Cables rise through the middle of a robot's hollow base reducer. Design the fixed tube that keeps them off the turning parts and keeps gear grease out of the cable way.

Heights are from the base's deck. The deck has an 80 mm seat, 5 mm deep, round a 60 mm hole. The reducer's fixed carrier, with a 70 mm bore, is screwed down on the deck afterwards. Above it an input hub with a 67 mm bore turns at about 800 rpm. A lip seal for a 65 mm shaft sits in the turning turret from 127 to 135 mm and moves at up to 131°/s. Nothing may stand above 136 mm.

The cable bundle is 45 mm across and twists as the robot turns. 300 a year.

The seal fixes the outside at 65 mm, which leaves 1 mm all round to the input hub. A bore of 58 mm gives a 3.5 mm wall and 6.5 mm round the cable bundle.

C45 tube gives the lip a steel surface to run on. The sleeve is turned and bored from both ends, plunge-ground to Ra 0.2 to 0.8 µm where the lip runs, and blackened. Turning marks there would wear the lip and carry grease past it.

A flange 5 mm thick fills the seat in the deck. It is 80.08 mm across, so it presses in, and the reducer's carrier, with its smaller bore, then traps it. No screws are needed.

The sleeve is 140.5 mm long and ends 135.5 mm above the deck: past the seal, and under the limit. The chamfer outside the upper end leads the seal's lip on when the seal is pushed in from above. It is 2 mm deep and 4.3 mm long, at 25° to the axis, and narrows the end to 61 mm. A lip for a 65 mm shaft needs about that, or it can fold under and leak; a 0.8 mm chamfer would leave 63.4 mm. It starts 131.2 mm above the deck, clear of the lip, which bears at about 129 mm. Chamfers at both ends of the bore keep sharp edges from the twisting cables: 1.5 mm at the lower end, and 0.8 mm at the upper one, so that a rim of 0.7 mm is left.

CAD program (FreeCAD, mm):

```python
"""Cable sleeve. z = 0 is the flange's underside, 5 mm below the deck; DECK and MOTOR_1_Z are heights from the underside of the robot's foot."""

import FreeCAD as App
import Part
from FreeCAD import Vector

LEAD_IN = 0.5
DECK = 212
SLEEVE_SEAL = (65, 80, 8)
SLEEVE_BORE, SLEEVE_FLANGE, SLEEVE_FLANGE_T = 58, 80, 5
SLEEVE_LEAD = (2, 4.3)  # depth and length of the chamfer that leads the seal's lip on
MOTOR_1_Z = 348


def broken(profile, size):
    """A half section, counter-clockwise in (r, z), with its outside corners chamfered; a third number gives a corner's own size."""
    out = []
    for before, corner, after in zip(profile[-1:] + profile[:-1], profile, profile[1:] + profile[:1]):
        p = Vector(*corner[:2])
        a, b = (p - Vector(*before[:2])).normalize(), (Vector(*after[:2]) - p).normalize()
        cut = corner[2] if len(corner) > 2 else size
        if a.cross(b).z > 0.95:
            start, end = p - a * cut, p + b * cut
            out += [(start.x, start.y), (end.x, end.y)]
        else:
            out.append(corner[:2])
    return out


def spin(profile):
    """Revolves a half section (r, z) about z."""
    points = [Vector(r, 0, z) for r, z in profile]
    face = Part.Face(Part.makePolygon(points + points[:1]))
    return face.revolve(Vector(0, 0, 0), Vector(0, 0, 1), 360)


SLEEVE_LENGTH = MOTOR_1_Z - DECK + SLEEVE_FLANGE_T - 0.5
SLEEVE = broken([
    (SLEEVE_BORE / 2, 0, 1.5),
    (SLEEVE_FLANGE / 2 + 0.04, 0),
    (SLEEVE_FLANGE / 2 + 0.04, SLEEVE_FLANGE_T),
    (SLEEVE_SEAL[0] / 2, SLEEVE_FLANGE_T),
    (SLEEVE_SEAL[0] / 2, SLEEVE_LENGTH - SLEEVE_LEAD[1]),
    (SLEEVE_SEAL[0] / 2 - SLEEVE_LEAD[0], SLEEVE_LENGTH),
    (SLEEVE_BORE / 2, SLEEVE_LENGTH, 0.8),
], LEAD_IN)

result = spin(SLEEVE)
Part.show(result)
```
